- Closes the gear housing of a side brush on a floor robot, and carries the motor.
- Datum: the brush axis and the housing's top face; z is up, and the motor axis is at (13, 0) mm.
- Housing: inside radii 12.1 mm on the brush axis and 11.3 mm on the motor axis. Two 2.5 mm screws at (6.5, ±16) clamp lid and housing together.
- Motor, 28 g: 6.4 mm boss, 1.7 mm high; two M2 x 4 screws at ±8.5 mm across, into threads 3 mm deep. Its pinion sits 4.0 to 7.5 mm from the motor's face.
- That pinion must cover a gear at z -2.5 to -5.4 and stay above another at -6.0.
- The first gear turns on a fixed 2 x 14 mm pin on the brush axis, knurled over its upper 2.6 mm. The pin also steadies the output shaft, whose top is at -9.65.
- Motor stall torque 4.5 mN m.
- Indoor dust; 100,000 a year.

The lid's thickness sets the height of the motor's pinion. To cover the gear it must be 1.5 to 2.1 mm thick, and above 1.5 mm the pinion also clears the gear below. At 1.8 mm the pinion spans -2.2 to -5.7 mm, with 0.3 mm to spare at each end. The M2 screws then reach 2.2 mm into the motor.

A 6.5 mm hole centres the motor by its boss. A rim 1.5 mm deep fits inside the housing with 0.15 mm of play and so holds the gear centres. It is left out beside the motor.

The pin presses into a 1.95 mm blind hole. A boss under the plate lengthens its grip to about 3.1 mm and leaves 1 mm closed above it. The boss ends 0.15 mm over the gear and keeps it down. From there the pin reaches to -13.2 mm, 3.5 mm into the output shaft.

The part is moulded in acetal, which holds these small fits. The gear is acetal too, and the two would squeak and wear if they rubbed dry, so the boss's end gets a dab of grease.

The part in OpenSCAD (millimetres):

```openscad
// Brush lid. The housing's top face, z = 0 in the brief, is at z = 37 here.

$fn = 96;
eps = 0.01;

RIB = 1.6;
DRAFT = 1;
CLEAR_D = 2.8;
SIDES = [1, -1];  // toward +y, toward -y
PINION = 12;
MOTOR_SCREW_R = 8.5;
BRUSH_MODULE = 0.5;
BRUSH_TEETH = 40;
BRUSH_SPAN = BRUSH_MODULE * (PINION + BRUSH_TEETH) / 2;
BRUSH_LID_Z = 37;
BRUSH_EARS = [[6.5, 16], [6.5, -16]];
BRUSH_GEAR_Z = [34.5, 31];
KNURL_SEAT_D = 1.95;

BRUSH_MOTOR_AT = [BRUSH_SPAN, 0];
BRUSH_MOTOR_SCREWS = [for (side = SIDES) [BRUSH_SPAN, side * MOTOR_SCREW_R]];
BRUSH_MOTOR_Z = BRUSH_LID_Z + 1.8;
BLIND = 1;  // left closed above the end of the pin

module patch(at, width, length, radius = 0) {
    translate(at)
        if (radius > 0)
            offset(r = radius)
                square([width - 2 * radius, length - 2 * radius], center = true);
        else
            square([width, length], center = true);
}

// Round boss hanging from root down to tip, d across at the root.
module post(d, root, tip) {
    h = root - tip;
    translate([0, 0, tip])
        cylinder(h = h + eps, d1 = d - 2 * h * tan(DRAFT), d2 = d + 2 * eps * tan(DRAFT));
}

module holes(places, d, start, end) {
    for (place = places)
        translate([place[0], place[1], start])
            cylinder(h = end - start, d = d);
}

module through_holes(places, d) {
    holes(places, d, BRUSH_LID_Z - eps, BRUSH_MOTOR_Z + eps);
}

module brush_outline(wall = 0) {
    circle(r = 12.1 + wall);
    translate(BRUSH_MOTOR_AT) circle(r = 11.3 + wall);
}

module brush_flange() {
    brush_outline(RIB);
    patch([BRUSH_SPAN / 2, 0], 6, 2 * BRUSH_EARS[0][1] + 6, 2.9);
}

module locating_rib() {
    difference() {
        brush_outline(-0.15);
        brush_outline(-1.3);
        patch([BRUSH_SPAN - 1, 0], 12, 40);
    }
}

difference() {
    union() {
        translate([0, 0, BRUSH_LID_Z])
            linear_extrude(height = BRUSH_MOTOR_Z - BRUSH_LID_Z)
                brush_flange();
        translate([0, 0, BRUSH_LID_Z - 1.5])
            linear_extrude(height = 1.5 + eps)
                locating_rib();
        post(4.8, BRUSH_LID_Z, BRUSH_GEAR_Z[0] + 0.15);
    }
    holes([[0, 0]], KNURL_SEAT_D, BRUSH_GEAR_Z[0], BRUSH_MOTOR_Z - BLIND);
    through_holes([BRUSH_MOTOR_AT], 6.5);
    through_holes(BRUSH_MOTOR_SCREWS, 2.2);
    through_holes(BRUSH_EARS, CLEAR_D);
}
```
